A hand reel has two soft plastic side plates, 10 mm thick, held apart by three steel rods. The end screws must stay tight for years without crushing the plastic. Design the piece that sits in the plate at each rod end: six per reel, 360 a year.

Measured from the plate's inner face:
- Plate hole: 7.0 mm through.
- Rod: 7 mm in diameter, ending 1.5 mm inside the reel from that face, with an M4 thread 9 mm deep. It should be located sideways while the reel is put together.
- Outside: a 12 mm washer, 1 mm thick, and an M4 × 20 button-head screw, preloaded to about 3 kN.

The reel is used in rain and sea spray. The plates must not slide along the rods or rock on them.

Clamped through the plastic, 3 kN under a 12 mm washer would press with about 40 MPa, more than a soft plastic bears. So the force has to go through steel.

The bush runs right through the plate. Its shank is 10 mm long, flush with the outer face, and the screw squeezes washer, bush and rod together. The shank is 7.1 mm outside and 4.3 mm inside: 3,000/25 = 120 MPa, and 160 MPa at the outer end, where a chamfer narrows it to 6.5 mm. 316 carries that. The extra 0.1 mm makes it tight in the plate's hole.

A flange of 14 × 3 mm on the inside keeps the plate from sliding inward, and the washer keeps it from sliding out. A seat in the flange, 1.5 mm deep and 7.1 mm wide, locates the rod while the screw is started. The screw still reaches 7.5 mm into the rod.

It is a plain turned part: shank and bore in one chucking, the rod's seat in a second. 316 matches rod and screw, so spray finds no unlike metals.

CAD program (FreeCAD, mm):

```python
"""Rod bush. Runs through the plate, so that the rod's screw clamps steel on steel and the plate only bears on its flange and flank"""

import FreeCAD as App
import Part
from FreeCAD import Vector

PLATE_T = 10
ROD_D = 7
ROD_BUSH_FLANGE, ROD_BUSH_T, ROD_SEAT = 14, 3, 1.5


def profile(points):
    """A half section of (radius, z) points, to revolve about z."""
    corners = [Vector(r, 0, z) for r, z in points]
    return Part.Face(Part.makePolygon(corners + corners[:1]))


ROD_BUSH_D, ROD_BUSH_BORE = ROD_D + 0.1, 4.3  # tight in the plate; the rod lies loose in a seat of the same size
ROD_BUSH = [(ROD_BUSH_FLANGE / 2, -ROD_BUSH_T), (ROD_BUSH_FLANGE / 2, 0), (ROD_BUSH_D / 2, 0), (ROD_BUSH_D / 2, PLATE_T - 0.6), (ROD_BUSH_D / 2 - 0.3, PLATE_T)]

bush = profile([(ROD_BUSH_BORE / 2, -ROD_BUSH_T), *ROD_BUSH, (ROD_BUSH_BORE / 2, PLATE_T)]).revolve(Vector(0, 0, 0), Vector(0, 0, 1), 360)
bush = bush.cut(Part.makeCylinder(ROD_BUSH_D / 2, ROD_SEAT, Vector(0, 0, -ROD_BUSH_T)))

result = bush
Part.show(result)
```
